Emergency stop buttons sit on the corners of a mobile platform, where passing cartons and sleeves can press them by accident. Design the guard for one button.

- The button fits a 22.3 mm panel hole. Its body clamps the guard against a 3 mm sheet wall; the nut behind has thread for 5 mm in all.
- The head is 40 mm across, and its top stands 39 mm above the face that the body sits on.
- A palm must still reach the head from the front and from both sides.
- Room from the button's axis: 51 mm to a lamp on one side, 42 mm to a bend in the wall on the other, 59 mm upward.
- A knock of 100 N on the tip of the guard must not bend it.
- 48 a year, indoors.

The button's own nut can hold the guard, so it needs no screws. The wall takes 3 of the 5 mm clamping length, which leaves 2 mm for the sheet.

I bend a U from S235: a 60 x 40 base with a 22.3 hole, and two legs 36 deep, above and below the head. The sides stay open for the hand. Between the legs there are 56 mm, so the 40 mm head has 8 mm on each side. The head's top lies 41 mm from the wall, 5 mm beyond the legs: a flat palm still presses it, and so would the flat face of a carton, but an edge that slides up or down within 36 mm of the wall meets a leg first.

A 100 N knock at a tip acts 32 mm from the bend. On a section 40 x 2 that is 3,200 / 26.7 = 120 MPa, about half of yield. The leg corners are rounded to 8 mm for hands. That alone would leave the cut edges of the sheet sharp, and a hand that strikes the button can land on them, so they have a chamfer of 0.4 mm all round, on both faces. It costs the legs about 1% of their section modulus.

CAD program (build123d, mm):

```python
"""Button guard. The wall's face is z = 0, Z points out of it along the button's axis, and Y points up."""

import math
from build123d import *

STOP_HOLE = 22.3
STOP_GUARD = (40, 60, 36, 2)
EDGE_BREAK = 0.4  # chamfer on cut edges that a hand meets
Z = Vector(0, 0, 1)
DOWN = (Align.CENTER, Align.CENTER, Align.MAX)


def outline(*corners):
    """A face through corners (x, y), or (x, y, radius) where one is rounded."""
    points, spans = [Vector(*c[:2]) for c in corners], []
    for k, corner in enumerate(corners):
        p = points[k]
        if len(corner) < 3:
            spans.append((p, None, p))
            continue
        a, b = (points[k - 1] - p).normalized(), (points[(k + 1) % len(points)] - p).normalized()
        half = math.acos(a.dot(b)) / 2
        leg, sag = corner[2] / math.tan(half), corner[2] / math.sin(half) - corner[2]
        spans.append((p + a * leg, p + (a + b).normalized() * sag, p + b * leg))
    edges = []
    for span, following in zip(spans, spans[1:] + spans[:1]):
        edges += [Edge.make_three_point_arc(*span)] if span[1] is not None else []
        edges += [Edge.make_line(span[2], following[0])] if (span[2] - following[0]).length > 1e-6 else []
    return Face(Wire(edges))


def folded(path, t, r):
    """The section of a sheet that lies to the left of path, bent with the inside radius r, or with a corner's own (x, y, radius)."""
    points = [Vector(*p[:2]) for p in path]
    lefts = [Z.cross(b - a).normalized() for a, b in zip(points, points[1:])]
    near, far = [path[0]], [tuple(points[0] + lefts[0] * t)[:2]]
    for corner, p, a, b in zip(path[1:], points[1:], lefts, lefts[1:]):
        inward, q, inside = a.cross(b).Z > 0, p + (a + b) * (t / (1 + a.dot(b))), (*corner, r)[2]
        near.append((p.X, p.Y, inside + t if inward else inside))
        far.append((q.X, q.Y, inside if inward else inside + t))
    return outline(*near, path[-1], tuple(points[-1] + lefts[-1] * t)[:2], *far[::-1])


def bored(d, depth, *places):
    with Locations(*places):
        Cylinder(d / 2, depth, align=DOWN, mode=Mode.SUBTRACT)


w, h, deep, t = STOP_GUARD
with BuildPart() as guard:
    with BuildSketch(Plane.YZ):
        add(folded([(-h / 2, deep), (-h / 2, 0), (h / 2, 0), (h / 2, deep)], t, t))
    extrude(amount=w / 2, both=True)
    fillet(guard.edges().filter_by(Axis.Y).group_by(Axis.Z)[-1], 8)
    chamfer(guard.edges().filter_by(Axis.X).group_by(Axis.Z)[-1], EDGE_BREAK)  # from the tips it follows the tangent edges round the whole outline
    bored(STOP_HOLE, t, (0, 0, t))

result = guard.part
```
